Two servos sit back to back across a small classroom car, each pushed out through a window in a side wall. Nothing else fixes them. This part keeps them there and stops them drooping.

Heights are from the car's floor, lengths from the front faces of the servo cases.

- Case backs: flat, 44 mm apart, 23.2 mm long, from 4.25 to 16.75 mm high.
- The servos' flanges leave 75 mm clear between them across the car.
- Leads leave the rear faces of the cases, at 23.2 mm; keep clear of them.
- Lid underside at 21 mm. The battery lead, two 1.2 mm wires side by side, runs between it and this part.
- Double-sided tape, 12 mm wide and 0.2 mm thick, is available.
- A pupil presses the part in from above, with servos that may stand 2 mm too far in.
- It takes the push when wheels are pressed onto the shafts.
- 2,000 a year, packed flat.

A flat-packed strut that also ties two cases together suggests a folded channel. It is 2 mm greyboard, die-cut with two scores: a foot, an upright web and a top.

The web is 44.1 mm long for the 44 mm gap, so it goes in with 0.1 mm of squeeze and holds both flanges against the walls. The lower corners of its ends are cut back 3 mm and slope out over 6 mm of height, so it can enter between servos that stand 2 mm too far in and wedge them outward.

The channel is 18.75 mm high. With tape under the foot and under the top, the top rests on the cases and stays 2 mm below the lid, which leaves room for the 1.2 mm wires of the battery lead. The top is 70 mm long, reaching 13 mm over each case, and sticks to both, so the pair becomes one stiff axle. The channel is 18 mm wide, 14 mm of it over the cases, which fits within their length and leaves the leads free. The flat of the foot is 14 mm wide for the 12 mm tape.

CAD program (OpenSCAD, mm):

```openscad
// Spacer. A channel on its side; the web's outer face is x = 0, and the foot lies on z = 0.
//
// In the car, x = 0 is 4.6 behind the front faces of the servo cases, and z = 0 is 0.2 above the floor, on the tape.

$fn = 96;
eps = 0.01;

CARD = 2;
FOLD_R = CARD;
FOLD_OUT = FOLD_R + CARD;
WIDTH = 84;
HEIGHT = 25;
SERVO_PAD_L = 70;
AXLE_Z = HEIGHT / 2;
SERVO_W = 12.5;
SERVO_BELOW = 18;
SERVO_Y = WIDTH / 2 - CARD;
SERVO_TOP = AXLE_Z + SERVO_W / 2;
// the lead-in takes servos that droop in their windows, or stand 2 too far in
SPACER_GRIP = 0.1;
SPACER_LEAD = 3;
SPACER_RAMP = 6;
SPACER_L = 2 * (SERVO_Y - SERVO_BELOW) + SPACER_GRIP;
SPACER_W = 18;
SPACER_H = SERVO_TOP;

// the outline of the folded card: r = FOLD_OUT for its outside, FOLD_R for its inside
module fold(r) {
    offset(r = r)
        offset(delta = -FOLD_OUT)
            square([2 * SPACER_W, SPACER_H]);
}

module channel() {
    intersection() {
        difference() {
            fold(FOLD_OUT);
            fold(FOLD_R);
        }
        square([SPACER_W, SPACER_H]);
    }
}

module lead_in() {
    end = SPACER_L / 2;
    polygon([
        [end - SPACER_LEAD, -eps],
        [end + eps, -eps],
        [end + eps, FOLD_OUT + SPACER_RAMP * (1 + eps / SPACER_LEAD)],
        [end - SPACER_LEAD, FOLD_OUT]
    ]);
}

module spacer() {
    difference() {
        union() {
            rotate([90, 0, 0])
                linear_extrude(SPACER_L, center = true)
                    channel();
            // the top reaches over both servos
            translate([FOLD_OUT, -SERVO_PAD_L / 2, SPACER_H - CARD])
                cube([SPACER_W - FOLD_OUT, SERVO_PAD_L, CARD]);
        }
        // lead-in at both ends
        for (side = [0, 1])
            mirror([0, side, 0])
                rotate([90, 0, 90])
                    linear_extrude(2 * (SPACER_W + eps), center = true)
                        lead_in();
    }
}

spacer();
```
